- Bare circuit board for a gas flow controller: sensor amplifier, valve control and 150 V piezo drive. Design its outline and holes, with all the area the neighbours allow.
- Datum: x from the case's middle, y from the valve's axis, z from the port faces.
- It rests on four M2.5 bosses with tips at y -7.8, parts facing +y. Their x/z: -26.5/61, 26.5/61, 26.5/102, -26.5/114.
- The valve, at x -10.5, crosses this plane: 19 across up to z 69, then 18.5 up to z 121.1. Two 5.5 screw heads at x -19.8 and -1.2, y -9.3, end at z 59.5.
- Room: x ±32.3, z 56.5 (valve's base) to 132.9.
- Cable nut: 16.2 circle round y -4, z 115, at the +x wall. Cores emerge at x 27.
- Roof lug: x 15.1 to 23.5, above z 128.6.
- Zero trimmer: reached through the roof at x -26.5.
- 5 to 50 °C, at most 2 W, no cable pull. 3,000 a year.

The valve cuts through the board's plane, while the trimmer sits on one side of it and the cable on the other. Two boards would need a connector between them, so I use one FR4 board, 62 x 75 x 1.6 mm, routed to stand astride the valve.

- **Slot:** at the board's front face, y -6.2, the valve is 2 x √(9.5² - 6.2²) = 14.4 mm wide. A 16 mm slot leaves 0.8 mm each side. It ends at z 122, 0.9 mm above the valve, and a 10 mm strip joins the two sides over it.
- **Foot:** the slot widens to 26 mm for the lowest 3.5 mm, which clears the screw heads by 1 mm in height.
- **Cable corner:** beyond x 13 the board stops at z 106. That clears the cable nut by 1.2 mm and the lug by 2.1 mm, and gives the cores 14 mm to spread.
- **Trimmer corner:** the other side runs up to z 132, so the trimmer can sit under its hole.
- **Holes:** four of 2.7 mm, on the bosses.
- **Corners:** 1.5 mm radius, so a 3 mm router can cut the inside ones.

The model, in CadQuery:

```python
"""Main board. Seen from the parts' side with x as in the unit, the top edge points to -y.

The origin is the middle of the bottom edge, on the back face: x 0, y -7.8, z 57 in the unit.
"""

import cadquery as cq

VALVE_X = -10.5
BOARD_L = 62
BOARD_H = 75
BOARD_T = 1.6
BOARD_SLOT_W, BOARD_SLOT_H, BOARD_NOTCH = 16, 65, (13, 49)
BOARD_STEP_W, BOARD_STEP_H = 5, 3.5  # over the heads of the valve screws
BOARD_HOLES = [(-26.5, 4), (26.5, 4), (26.5, 45), (-26.5, 57)]

half, left, right = BOARD_L / 2, VALVE_X - BOARD_SLOT_W / 2, VALVE_X + BOARD_SLOT_W / 2
outline = [(-half, 0), (-half, BOARD_H), (BOARD_NOTCH[0], BOARD_H), BOARD_NOTCH, (half, BOARD_NOTCH[1]), (half, 0),
           (right + BOARD_STEP_W, 0), (right + BOARD_STEP_W, BOARD_STEP_H), (right, BOARD_STEP_H), (right, BOARD_SLOT_H),
           (left, BOARD_SLOT_H), (left, BOARD_STEP_H), (left - BOARD_STEP_W, BOARD_STEP_H), (left - BOARD_STEP_W, 0)]
board = (
    cq.Workplane("XY")
    .polyline([(x, -z) for x, z in outline])
    .close()
    .extrude(BOARD_T)
    .edges("|Z")
    .fillet(1.5)
    .faces(">Z")
    .workplane(origin=(0, 0, 0))
    .pushPoints([(x, -z) for x, z in BOARD_HOLES])
    .hole(2 * 1.35)
)

result = board
```
